The upper plate of a desktop arm's base carries the servo that turns the whole arm.

Datum: the middle of four M3 posts at ±38.5 mm. The servo's axis is 33 mm behind it, and its tail points forward. Distances below run forward from that axis.

- Servo screws, M2, from below: at ±13.5 mm aside, 6.5, 14.5, 22.5 and 30.5 mm forward; at ±8 mm aside, 36 mm forward.
- The servo's underside has a 10 mm boss on the axis and two pads, 5.4 × 6.4 mm, at ±6.8 mm aside and 28.8 mm forward. All stand 3 mm proud.
- Its sockets, 20.4 × 5.6 mm at 15.3 mm forward, are plugged in from below.
- A lead with a 9.4 × 3.9 mm plug must pass up beside the servo on either side.
- Loads: 1.5 N m, tipping or turning.
- 1,000 needed yearly, for indoor use.

The servo has to lie flat although its underside is not, so the deck is thicker than the 3 mm boss and pads: 5 mm sheet with openings for them. Boss, sockets and pads each get their own window, 0.3 mm clear round the boss and pads. About 7 mm of material stays between the windows, where one large opening would leave nothing between the servo's two screw rows.

Acrylic is stiffer than ABS, and that matters under a tipping arm. The load on the posts is small: 1.5 N m over 77 mm is about 20 N a side. The outline, windows and slots are cut by laser, and the screw holes follow on a router.

Two slots, 4.5 mm wide and 43 mm long, flank the servo. A 3.9 mm plug passes through them, so a lead can be changed whole. The corners reach out round the posts to 101 mm overall, and the sides are drawn in between them.

The model, in CadQuery:

```python
"""Deck."""

import cadquery as cq

M2_HOLE, M3_HOLE = 2.2, 3.4
GRID = 8  # hole pitch of the whole kit
FLANGE_X = 13.5
FLANGE_YS = [-6.5 - k * GRID for k in range(4)]
TAIL_Y = -36
BOSS_D = 10
BACK_PAD_X, BACK_PAD_Y, BACK_PAD_W, BACK_PAD_L = 6.8, -28.8, 5.4, 6.4
SOCKET_Y = -15.3
SOCKET_W = 20.4
SOCKET_L = 5.6
BASE_Y = -33
PLATE_T = 5
PLATE_HALF = 43.5
LOBE_ROOT = 22
LOBE_OUT = 50.5
DECK_LOBE = 39.5
POST_XY, SPARE_XY, SPARE_D = 38.5, 31, 2.8
SLOT_X, SLOT_L, SLOT_W = 33, 43, 4.5
EXTRA_HOLES = [(-24.5, -SPARE_XY + 1), (-20, -SPARE_XY + 1)]
WINDOW_PLAY = 0.3  # round the servo's boss and pads, and before and behind its sockets


def corners(half):
    return [(x, y) for x in (-half, half) for y in (-half, half)]


def both_sides(right):
    """A closed outline from its right half."""
    return right + [(-x, y) for x, y in reversed(right)]


def lobe(tip):
    """The rear right corner of a base plate, anticlockwise."""
    root = LOBE_ROOT + LOBE_OUT - PLATE_HALF
    return [(PLATE_HALF, LOBE_ROOT), (LOBE_OUT, root), (LOBE_OUT, tip), (tip, LOBE_OUT), (root, LOBE_OUT), (LOBE_ROOT, PLATE_HALF)]


def to_front(points):
    return [(x, -y) for x, y in reversed(points)]


BASE_SERVO_HOLES = [(side * FLANGE_X, y) for y in FLANGE_YS for side in (-1, 1)] + [(side * GRID, TAIL_Y) for side in (-1, 1)]
DECK_DRILLED = {M3_HOLE: corners(POST_XY), SPARE_D: corners(SPARE_XY) + EXTRA_HOLES, M2_HOLE: [(x, y - BASE_Y) for x, y in BASE_SERVO_HOLES]}


def window(x, y, width, length, radius):
    """A cutter for a round-cornered opening through the plate."""
    return (
        cq.Workplane("XY")
        .box(width, length, PLATE_T, centered=(True, True, False))
        .edges("|Z")
        .fillet(radius)
        .translate((x, y, 0))
    )


deck = cq.Workplane("XY").polyline(both_sides(to_front(lobe(DECK_LOBE)) + lobe(DECK_LOBE))).close().extrude(PLATE_T)

for x in (-SLOT_X, SLOT_X):
    deck = deck.cut(window(x, 0, SLOT_W, SLOT_L, 1))  # cable slots
deck = deck.cut(window(0, SOCKET_Y - BASE_Y, SOCKET_W, SOCKET_L + 2 * WINDOW_PLAY, 1))
deck = deck.cut(window(0, BACK_PAD_Y - BASE_Y, 2 * (BACK_PAD_X + WINDOW_PLAY) + BACK_PAD_W, BACK_PAD_L + 2 * WINDOW_PLAY, 0.5))
deck = deck.cut(cq.Workplane("XY").center(0, -BASE_Y).circle(BOSS_D / 2 + WINDOW_PLAY).extrude(PLATE_T))

for d, centres in DECK_DRILLED.items():
    deck = deck.cut(cq.Workplane("XY").pushPoints(centres).circle(d / 2).extrude(PLATE_T))

result = deck
```
